This bracket stands a solder wire feeder on a sheet-metal roof. Take the motor's shaft and the mounting face in front of the motor as datum. The NEMA 17 motor sits behind, with a 22 mm pilot and M3 threads on a 31 mm square. In front, a sprung lever pivots on an M5 screw 30 mm left and 16 mm up. It moves 0.1 mm off the face, 4 to 22 mm above the shaft and from 37 mm left to 29 mm right. A wire guide has two M4 screws 36 mm right, 18 and 35 mm up. A 270 g spool, 56 mm across, turns on an M4 axle 75 mm left and 12 mm down. The roof is 50 mm below the shaft, with 4.5 mm holes 90 and 40 mm left, 20 mm back. Wire is gripped with 21 N; 60 a year.

Everything mounts on one upright face, and the fixing holes lie behind it, so the bracket is an L: one sheet, laser cut and bent once. DC01 bends cleanly, and zinc plating protects it.

The face is 152 mm wide and rises 42 mm above the shaft, enough for the spool's axle on the left and the guide on the right. The 3 mm thickness gives the lever's pivot some thread, with a nut behind it. It also has depth for countersinks. The motor's screws must be flush, because the lever passes 0.1 mm in front of the upper two.

The foot reaches 30 mm back, under the motor, which balances the spool in front. Its right-hand hole is 19 mm clear of the motor's side, so a key comes straight down to the screw. A 22.3 mm hole centres the motor by its pilot, which keeps the roller's axis in place against the lever.

CAD program (CadQuery, mm):

```python
"""Feeder bracket."""

import cadquery as cq

CLEAR = {3: 3.4, 4: 4.5, 5: 5.5, 6: 6.6, 8: 9, 10: 11, 12: 13.5}  # ISO 273 clearance holes
FEEDER_T = 3
FEEDER_BRACKET = ((-110, 42), (-50, 42))
FEEDER_FOOT = 30
FEEDER_FEET = [(-90, 20), (-40, 20)]
FEED_SQUARE, FEED_PILOT = 31, 22  # NEMA 17
FEED_PIVOT = (-30, 16)
FEED_GUIDE_SCREWS = [(36, 18), (36, 35)]
SPOOL_AT = (-75, -12)

(left, right), (bottom, top) = FEEDER_BRACKET
t = FEEDER_T

# Bent sheet, inner bend radius t and outer 2 * t
bracket = (
    cq.Workplane("YZ", origin=(left, 0, 0))
    .moveTo(0, top)
    .lineTo(0, bottom + 2 * t)
    .tangentArcPoint((2 * t, bottom), relative=False)
    .lineTo(FEEDER_FOOT, bottom)
    .lineTo(FEEDER_FOOT, bottom + t)
    .lineTo(2 * t, bottom + t)
    .tangentArcPoint((t, bottom + 2 * t), relative=False)
    .lineTo(t, top)
    .close()
    .extrude(right - left)
)

# Holes in the wall, from its back face
bracket = (
    bracket.copyWorkplane(cq.Workplane("XZ"))
    .pushPoints([(0, 0)])
    .hole(FEED_PILOT + 0.3)
    .rarray(FEED_SQUARE, FEED_SQUARE, 2, 2)
    .cskHole(CLEAR[3], 2 * 1.12 * 3, 90)
    .pushPoints([FEED_PIVOT])
    .hole(5)  # M5
    .pushPoints([SPOOL_AT] + FEED_GUIDE_SCREWS)
    .hole(CLEAR[4])
)

# Holes in the foot
bracket = (
    bracket.copyWorkplane(cq.Workplane("XY", origin=(0, 0, bottom + t)))
    .pushPoints(FEEDER_FEET)
    .hole(CLEAR[4])
)

result = bracket
```
